The hollow base of a robot arm is open underneath and has to be closed against damp and grease, to IP54. The base then stands on a flat steel deck, so nothing may project below its foot.

Datum is the foot's face and the base's axis. A round recess, 228 mm across, goes 6 mm up into the foot. In its floor lie an O-ring of 200 mm bore and 2 mm cord, in a groove 1.5 mm deep, and six M4 threads on a 216 mm circle. The screws have button heads 2.2 mm high.

The closure sees no load but the O-ring's push and the odd knock before mounting. It is opened only when the base's wiring is repaired. 300 a year.

The recess leaves 6 mm for plate and screw heads together. With 2.2 mm heads, a 3 mm plate stays 0.8 mm inside the foot's face, so the base still stands on its own machined rim.

The plate is a plain disc, laser cut from 6061 and anodised. It needs no machining, because the groove is in the base and the plate's flat face simply squeezes the 2 mm cord down to 1.5 mm.

The diameter is 227 mm, which drops into the 228 mm recess with 0.5 mm all round. Six 4.5 mm holes sit on the 216 mm circle, outside the O-ring, so the screws need no seals of their own. That leaves 3.2 mm of metal between each hole and the rim.

The model, in build123d:

```python
"""Base cover. z = 0 is the plate's underside, 3 mm above the foot's face; z points up into the base."""

from collections import namedtuple
from build123d import *

LEAD = 0.5
CLEAR = {2: 2.4, 2.5: 2.9, 3: 3.4, 4: 4.5, 5: 5.5, 6: 6.6, 8: 9, 10: 11, 12: 13.5, 14: 15.5}
Bolts = namedtuple("Bolts", "count d length circle")
BASE_RECESS = (228, 6)
BASE_COVER_T = 3
BASE_COVER_SCREWS = Bolts(6, 4, 10, 216)

with BuildPart() as part:
    with BuildSketch():
        Circle(BASE_RECESS[0] / 2 - LEAD)
        with PolarLocations(BASE_COVER_SCREWS.circle / 2, BASE_COVER_SCREWS.count):
            Circle(CLEAR[BASE_COVER_SCREWS.d] / 2, mode=Mode.SUBTRACT)
    extrude(amount=BASE_COVER_T)

result = part.part
```
